A suction gripper for cartons has two beams running lengthwise and, below them, two suction bars. Your part joins them crosswise, one near each end: two per gripper, 200 a year.

Datum: the gripper's middle; x runs along your part. The lengthwise beams rest on top at x = ±90. An M8 screw comes down through each and stands out 10 mm below it. The suction bars hang underneath at x = ±120. Each has a slot in its top face that takes M8 slot nuts, and their tops lie 40 mm below the beams' undersides.

The gripper lifts 35 kg. With a carton on one bar only, and twice its weight while accelerating, one end of your part carries about 345 N. Every gram here comes off the robot's payload. Keep within 500 mm in length. Screw heads must not stand up between the parts.

A load of 345 N acts only 30 mm outside the nearest beam, so the bending is about 10 N m. Strength hardly matters; light weight and simple joints do. A standard 40 x 40 slot profile in aluminium 6063 fills the 40 mm height exactly and needs only sawing and drilling.

Its upper slot takes slot nuts for the two screws that come down at x = ±90, so those joints need no machining here. At x = ±120 it is drilled through at 9 mm for the M8 screws into the suction bars. These holes are counterbored 13.5 mm wide and 15 mm deep. That is 2 mm below the slot's floor, so the heads bear on the core and not on the thin slot lips, and they lie well below the surface.

The profile is 460 mm long, and its open ends take standard caps.

The model, in CadQuery:

```python
"""Cross profile. Its length, the gripper's x, runs along z here; +y is up, and the origin is the middle of the profile."""

from math import atan2, cos, degrees, hypot, radians, sin
import cadquery as cq

CLEAR = {3: 3.4, 4: 4.5, 5: 5.5, 6: 6.6, 8: 9, 10: 11, 12: 13.5, 16: 17.5, 20: 22}


def polar(r, angle, about=(0, 0)):
    return about[0] + r * cos(radians(angle)), about[1] + r * sin(radians(angle))


PROFILE, SLOT_W, SLOT_LIP, SLOT_ROOM, SLOT_DEPTH, PROFILE_BORE = 40, 8.2, 4.3, 20, 13, 6.8
CROSS_L = 460
PROFILE_SINK_D = 13.5
PROFILE_SINK = 15
BAR_X = 120


def mirrored(half):
    return [*half, *[(-x, y) for x, y in reversed(half)]]


def t_slot(face):
    """Slot 8, from right to left, in a face at that height."""
    lip = face - SLOT_LIP
    return mirrored([(SLOT_W / 2, face), (SLOT_W / 2, lip), (SLOT_ROOM / 2, lip), (SLOT_ROOM / 2, lip - 2.7), (4, face - SLOT_DEPTH)])


PROFILE_SIDE = [(PROFILE / 2 - 1.5, PROFILE / 2), *t_slot(PROFILE / 2), (1.5 - PROFILE / 2, PROFILE / 2)]
PROFILE_OUTLINE = [polar(hypot(x, y), degrees(atan2(y, x)) + a) for a in (0, 90, 180, 270) for x, y in PROFILE_SIDE]
length = CROSS_L
screw_at = BAR_X

part = (
    cq.Workplane("XY", origin=(0, 0, -length / 2))
    .polyline(PROFILE_OUTLINE)
    .close()
    .moveTo(0, 0)
    .polygon(16, PROFILE_BORE)
    .extrude(length)
)
part = (
    part.copyWorkplane(cq.Workplane("ZX", origin=(0, PROFILE / 2, 0)))
    .pushPoints([(screw_at, 0), (-screw_at, 0)])
    .cboreHole(CLEAR[8], PROFILE_SINK_D, PROFILE_SINK)  # the heads bear on the core
)

result = part
```
